A robot's camera head rides on this upper mast piece, which lifts by 50 mm. Heights are from its top end, with the mast down. The head's socket, of 12.1 mm bore, covers the top 20 mm and has M3 screws from front and back at −12. A 5 mm cable must enter from the front below the socket and rise inside. A clamp collar of 12 mm bore has its top at −113, and an M3 guide screw enters from the left at −120 to limit the lift. Below the collar the lower mast's bore is 12.4 mm. A 5 mm hinge bolt crosses at −211 and stops the descent. With the mast folded, an M5 screw passes from back to front at −192. The head may be pushed forward with 100 N, 103 mm above the top. Outdoors, 50 a year.

Collar and socket call for a 12 mm round, and the cable for a hollow one. I take tube with a 1.5 mm wall, whose 9 mm bore passes the 5 mm cable.

Raised, the tube stands 163 mm out of the collar. The push then acts 266 mm above the clamp: 26.6 N m on 116 mm³ is 229 MPa. Beside the cable's slot it is about as much. That is too near the yield of 6061, so the tube is 7075-T6.

It is 208.5 mm long and comes to rest on the hinge bolt. The cable slot, 20 × 6 mm, is cut through the front wall only, centred at −38. The guide slot is 3.2 mm wide and 54 mm long, in the left wall, where a forward push hardly stresses it. Its lower end stops the lift at 50 mm.

Cross holes of 3.1 and 5.5 mm take the socket's screws and the folding screw. Sawing, slotting and drilling finish it before anodising.

The model, in FreeCAD:

```python
"""Mast slider."""

import FreeCAD as App
import Part
from FreeCAD import Vector

FORE = Vector(0, 1, 0)
CLEAR = {2: 2.4, 2.5: 2.9, 3: 3.4, 4: 4.5, 5: 5.5, 6: 6.6, 8: 9}
HINGE_Z = 202
MAST_TOP_D = 12
MAST_TOP_WALL = 1.5
FOLD_ARM = 19
COLLAR_Z = 285
MAST_LIFT, DOG_Z, DOG_SLOT = 50, 8, 3.2  # a screw in the collar runs in a slot of the slider
AERIAL_Z = 413
MAST_PIN_Z = -12
MAST_PORT_Z = -38
MAST_PORT = (20, 6)  # the head's lead goes in here


def drilled(shape, z, d):
    """Drills through both walls along y."""
    start = Vector(0, -MAST_TOP_D / 2, z)
    return shape.cut(Part.makeCylinder(d / 2, MAST_TOP_D, start, FORE))


def slotted(shape, z0, z1, width, out):
    """Cuts an upright slot from z0 to z1 through the wall that looks toward out."""
    r = width / 2
    side = out.cross(Vector(0, 0, 1)) * r
    low, high = Vector(0, 0, z0 + r), Vector(0, 0, z1 - r)
    wire = Part.Wire([
        Part.LineSegment(low + side, high + side).toShape(),
        Part.Arc(high + side, Vector(0, 0, z1), high - side).toShape(),
        Part.LineSegment(high - side, low - side).toShape(),
        Part.Arc(low - side, Vector(0, 0, z0), low + side).toShape(),
    ])
    return shape.cut(Part.Face(wire).extrude(out * MAST_TOP_D))


bottom = HINGE_Z + 2.5 - AERIAL_Z
tube = Part.makeCylinder(MAST_TOP_D / 2, -bottom, Vector(0, 0, bottom))
tube = tube.cut(Part.makeCylinder(MAST_TOP_D / 2 - MAST_TOP_WALL, -bottom + 2, Vector(0, 0, bottom - 1)))

tube = drilled(tube, MAST_PIN_Z, 3.1)
tube = slotted(tube, MAST_PORT_Z - MAST_PORT[0] / 2, MAST_PORT_Z + MAST_PORT[0] / 2, MAST_PORT[1], FORE)
tube = drilled(tube, HINGE_Z + FOLD_ARM - AERIAL_Z, CLEAR[5])

slot_z = COLLAR_Z + DOG_Z - 1.5 - MAST_LIFT - AERIAL_Z
tube = slotted(tube, slot_z, slot_z + MAST_LIFT + 4, DOG_SLOT, Vector(-1, 0, 0))

result = tube
Part.show(result)
```
